- The reflector of a fixed Ku-band antenna between a satellite and its ground station.
- Datum: the centre of the antenna post's foot on the deck; z points to the Earth, y towards the reflector.
- A feed horn has its mouth at y = 70, z = 700 mm. The beam must leave along z.
- The post is 60 mm square, on the z axis, and should stay out of the beam.
- A 60 mm square arm carries the reflector from behind. Its flat side passes through y = 438, z = 569 mm, tilted 32° from the deck, and is bonded to the reflector.
- Seen from the Earth, the reflector should be at least 550 mm across.
- Launch gives 5 g along z and 1.5 g sideways.
- One a year.

A dish centred on the horn would have the post in its beam. So I use an offset piece of a paraboloid with a focal length of 260 mm and its focus at the horn's mouth. Its beam starts at y = 85 mm, beyond the post, and is at least 600 mm across.

Tilted by 32°, that piece has an oval rim of 620 x 731 mm inside. It is not round about any axis, so it cannot be spun. It is pressed from 1.5 mm sheet. The 3003-H14 chosen so far must change: it is half-hard and sure of no more than about 5% stretch before it tears. The bowl, 79 mm deep and 620 mm across, takes 8/3 x (79/620)² = 4% on average, so more in places. Soft 3003-O stretches by about 20%, and the pressing hardens it again.

A skirt 30 mm high stiffens the rim, with a 6 mm inside radius where the bowl turns into it. The bottom is pressed flat over about 97 x 114 mm, which gives the arm's 60 mm side a true face to bond to. The flat takes less than 2 mm off the paraboloid's depth.

The part in CadQuery (millimetres):

```python
"""Link dish. The origin is the rim's centre, at the skirt's foot: y = 395, z = 637 mm from the foot of the antenna's post.
z is square to the rim, and leans 32 degrees from the Earth's direction towards the post."""

from math import atan, cos, radians, sin, tan
import cadquery as cq

LINK_TILT = 32
LINK_D = 630
LINK_F = 260
LINK_T = 1.5
LINK_DEEP = 79
LINK_SKIRT = 30
LINK_OFFSET = 2 * LINK_F * tan(radians(LINK_TILT))
LINK_RIM = cq.Vector(0, LINK_OFFSET, (LINK_OFFSET**2 + LINK_D**2 / 4) / 4 / LINK_F)  # the rim's centre, from the paraboloid's vertex


def link_bowl(off):
    """What the link dish and its skirt hold, with the wall moved out by off. The arm is bonded to its small flat."""
    slopes = [atan(r / 2 / LINK_F) for r in range(0, 800, 50)]
    wall = [(2 * LINK_F * tan(a) + off * sin(a), LINK_F * tan(a) ** 2 - off * cos(a)) for a in slopes]
    bowl = (
        cq.Workplane("XZ")
        .moveTo(*wall[0])
        .spline(wall[1:], tangents=[(cos(a), sin(a)) for a in (0, slopes[-1])], includeCurrent=True)
        .lineTo(0, wall[-1][1])
        .close()
        .revolve(180, (0, 0, 0), (0, 1, 0))
        .translate(-LINK_RIM)
        .rotate((0, 0, 0), (1, 0, 0), -LINK_TILT)
    )
    skirt = cq.Workplane("XY").box(2 * LINK_D, 2 * LINK_D, LINK_SKIRT, centered=(True, True, False))
    outline = (
        cq.Workplane("XY")
        .workplane(offset=LINK_SKIRT)
        .ellipse(LINK_D / 2 - 5 + off, LINK_D / 2 / cos(radians(LINK_TILT)) - 6 + off)
        .extrude(-LINK_SKIRT - LINK_DEEP - off)
    )
    part = bowl.union(skirt).intersect(outline)
    rim = part.edges().filter(lambda e: e.Length() > LINK_D).sort(lambda e: e.Center().z)[0]
    return rim.fillet(6 + off)


result = link_bowl(LINK_T).cut(link_bowl(0))
```
